- End stop for a robot's sliding axes. Two flat faces pass each other, 23 mm apart on the lifts and 24 mm on the horizontal axes; a block on one meets a block on the other.
- The same piece serves on both sides. Six of the ten in a robot carry a urethane bumper, 14 mm in diameter with an M6 stud 8 mm long, its axis 12 mm above the block's own seat. The other four are struck. The two of these on the lifts stand between two bumpers and are struck at both ends, which must be 40 mm apart.
- Each is fixed by two M5 screws into the face, 20 and 33 mm behind the striking end; on the two that are struck at both ends, from the lower one.
- Load: up to 1.6 kN of steady push from the drive. Full-speed impacts are outside its duty.
- 2,000 a year.

With 2,000 a year of one shape, the block should need little more than sawing. It is 18 mm square aluminium bar, 40 mm long, counterbored twice, tapped in one end and anodised.

At 18 mm high it clears the opposite face by at least 5 mm, and two facing blocks overlap by at least 12 mm. The bumper's axis at 12 mm puts all but 1 mm of the bumper's width, at worst, in front of the block that it meets.

The push acts 12 mm above the seat and tries to tip the block about its rear edge. That puts only about 0.9 kN on the front screw. A block struck at its rear end tips about its front edge, farther from the screws, and loads them less. Two M5 screws at 6 kN each hold 2 × 6 × 0.15 = 1.8 kN by friction, more than the 1.6 kN push. Their heads are sunk, so nothing stands in the gap.

The model, in build123d:

```python
"""Stop block."""

from functools import cache
from build123d import *

PITCH = {3: 0.5, 4: 0.7, 5: 0.8, 6: 1, 8: 1.25, 10: 1.5, 12: 1.75, 20: 1.5, 33: 1.5}
CLEARANCE = {3: 3.4, 4: 4.5, 5: 5.5, 6: 6.6, 8: 9, 10: 11, 12: 13.5}
COUNTERBORE = {4: (7.5, 4.4), 5: (9.5, 5.4), 6: (11, 6.6), 8: (14, 8.6)}
STOP_L, STOP_W, STOP_SCREWS, STOP_AXIS = 40, 18, (-20, -33), 12
BUMPER_STUD = 8
LEFT = (-1, 0, 0)
DOWN = (0, 0, -1)
CUT = Mode.SUBTRACT
STANDING = (Align.CENTER, Align.CENTER, Align.MIN)


def grid(xs=0, ys=0, zs=0):
    """Every point of a rectangular pattern; a plain number stands for one row."""
    xs, ys, zs = (v if hasattr(v, "__iter__") else (v,) for v in (xs, ys, zs))
    return [Vector(x, y, z) for x in xs for y in ys for z in zs]


def both(half, middle=0):
    return (middle - half, middle + half)


def facing(spots, way):
    return [Plane(spot, z_dir=way).location for spot in spots]


def slab(xs, ys, zs, mode=Mode.ADD):
    with Locations([tuple(sum(span) / 2 for span in (xs, ys, zs))]):
        Box(*(abs(b - a) for a, b in (xs, ys, zs)), mode=mode)


def rounds(d, spots, way, length, mode=Mode.ADD):
    with Locations(*facing(spots, way)):
        Cylinder(d / 2, length, align=STANDING, mode=mode)


def bores(d, spots, way, depth):
    rounds(d, spots, way, depth, CUT)


def clears(size, spots, way, depth):
    bores(CLEARANCE[size], spots, way, depth)


def taps(size, spots, way, depth, blind=False):
    """Tapped holes; a blind one is drilled three pitches deeper."""
    bores(size, spots, way, depth)
    if blind:
        bores(round(size - PITCH[size] + 0.01, 1), spots, way, depth + 3 * PITCH[size])


def counterbores(size, spots, way, depth):
    clears(size, spots, way, depth)
    bores(COUNTERBORE[size][0], spots, way, COUNTERBORE[size][1])


@cache
def make_stop_block():
    with BuildPart() as block:
        slab((-STOP_L, 0), both(STOP_W / 2), (0, STOP_W))
        counterbores(5, grid(STOP_SCREWS, 0, STOP_W), DOWN, STOP_W)
        taps(6, grid(zs=STOP_AXIS), LEFT, BUMPER_STUD + 1, blind=True)
    return block.part


result = make_stop_block()
```
